In a robot joint, a greased reducer sits directly in front of an electric motor. This part parts the two, keeps the grease out of the windings and holds the motor shaft's front bearing.

Take the reducer's rear face as zero, motor side positive. That face is 82 mm across and carries an O-ring, 54 × 1.5 mm, in its own groove. The reducer's wave generator turns 0.5 mm in front of it. The bearing is a sealed 6802, 24 mm outside, and must sit from 1 to 6 mm. Behind, the motor case bears on the part and needs centring by its 60.06 mm bore. The motor's coil ends begin at 5.5 mm and leave a hole of 45.6 mm. The turning rotor collar, 36 mm across, begins at 8 mm.

Six M4 screws on a 73 mm circle clamp the whole stack in an 82 mm housing bore, and a 2 mm dowel at 36.5 mm radius, midway between two of them, clocks it. The shaft turns at 3,000 rpm. Make 100 a year.

All faces are round about one axis, so the part is turned from 6061-T6, then drilled. Bearing seat and pilot must be concentric, or the rotor would sit off centre in its case.

The flange is 3 mm thick and 81.96 mm across, a sliding fit in the housing. Its plain front face closes the O-ring's groove. The six screws press it between reducer and motor case, so it needs no fastening of its own. It has 4.5 mm holes for them and a 2.2 mm hole for the dowel.

A 60 mm pilot, 1.5 mm high, centres the motor case and ends 1 mm before the coils. The bearing needs 5 mm of seat, more than the flange has, so a boss 27 mm across carries on to 6 mm. It fits inside the coil ends and stops 2 mm short of the rotor collar. A 1 mm lip on the reducer's side stops the outer ring.

The part in FreeCAD (millimetres):

```python
"""Shoulder bearing plate. The reducer's rear face, the brief's zero, is at z = 41 here; the motor is on the +z side."""

import math
import FreeCAD as App
import Part
from FreeCAD import Vector

EDGE = 0.4  # lead-in on turned edges
SLIP = 0.04
CLEAR = {2.5: 2.9, 3: 3.4, 4: 4.5, 5: 5.5, 6: 6.6}

GEAR_SCREWS = 6
CASE_FLANGE = 3
PLATE_PILOT = 1.5
CASE_DOWEL = (2, 12)
BEARING = (15, 24, 5)

gear_d = 82
gear_l = 41
gear_pcd = 73
gear_screw = 4
stator_d = 60
seat_z = gear_l + 2 * CASE_FLANGE


def broken(points, edge=EDGE):
    """A lathe profile (r, z), anticlockwise, with its square outside corners chamfered."""
    out = []
    for a, b, c in zip([points[-1], *points], points, [*points[1:], points[0]]):
        corner = Vector(*b, 0)
        u, v = corner - Vector(*a, 0), Vector(*c, 0) - corner
        size = min(edge, 0.4 * u.Length, 0.4 * v.Length)
        shortest = min(u.Length, v.Length)
        u.normalize()
        v.normalize()
        if b[0] > 0 and shortest > 0.3 and u.cross(v).z > 0.99:
            out += [(p.x, p.y) for p in (corner - u * size, corner + v * size)]
        else:
            out.append(b)
    return out


def turned(profile):
    points = [Vector(r, 0, z) for r, z in profile]
    section = Part.Face(Part.makePolygon(points + points[:1]))
    return section.revolve(Vector(0, 0, 0), Vector(0, 0, 1), 360)


def polar(r, angle):
    return r * math.cos(math.radians(angle)), r * math.sin(math.radians(angle))


def hole(x, y, z, d, depth):
    over = 0.2
    return Part.makeCylinder(d / 2, depth + over, Vector(x, y, z - over))


def dowel_way(z, depth):
    """Clears the motor case's dowel, which clocks bearing plate, reducer and housing to each other."""
    return hole(gear_pcd / 2, 0, z, CASE_DOWEL[0] + 0.2, depth)


def through_holes(z):
    return [hole(*polar(gear_pcd / 2, 30 + 360 * k / GEAR_SCREWS), z, CLEAR[gear_screw], CASE_FLANGE + 0.5)
            for k in range(GEAR_SCREWS)]


def plate_profile():
    z, r, pilot, seat = gear_l, gear_d / 2 - SLIP / 2, stator_d / 2, BEARING[1] / 2
    step = z + CASE_FLANGE + PLATE_PILOT
    return broken([(seat - 1.2, z), (r, z), (r, z + CASE_FLANGE), (pilot, z + CASE_FLANGE), (pilot, step), (seat + 1.5, step), (seat + 1.5, seat_z), (seat, seat_z),
                   (seat, z + 1), (seat - 1.2, z + 1)])


def plate_holes():
    return [*through_holes(gear_l), dowel_way(gear_l, CASE_FLANGE + 0.5)]


result = turned(plate_profile()).cut(plate_holes())
Part.show(result)
```
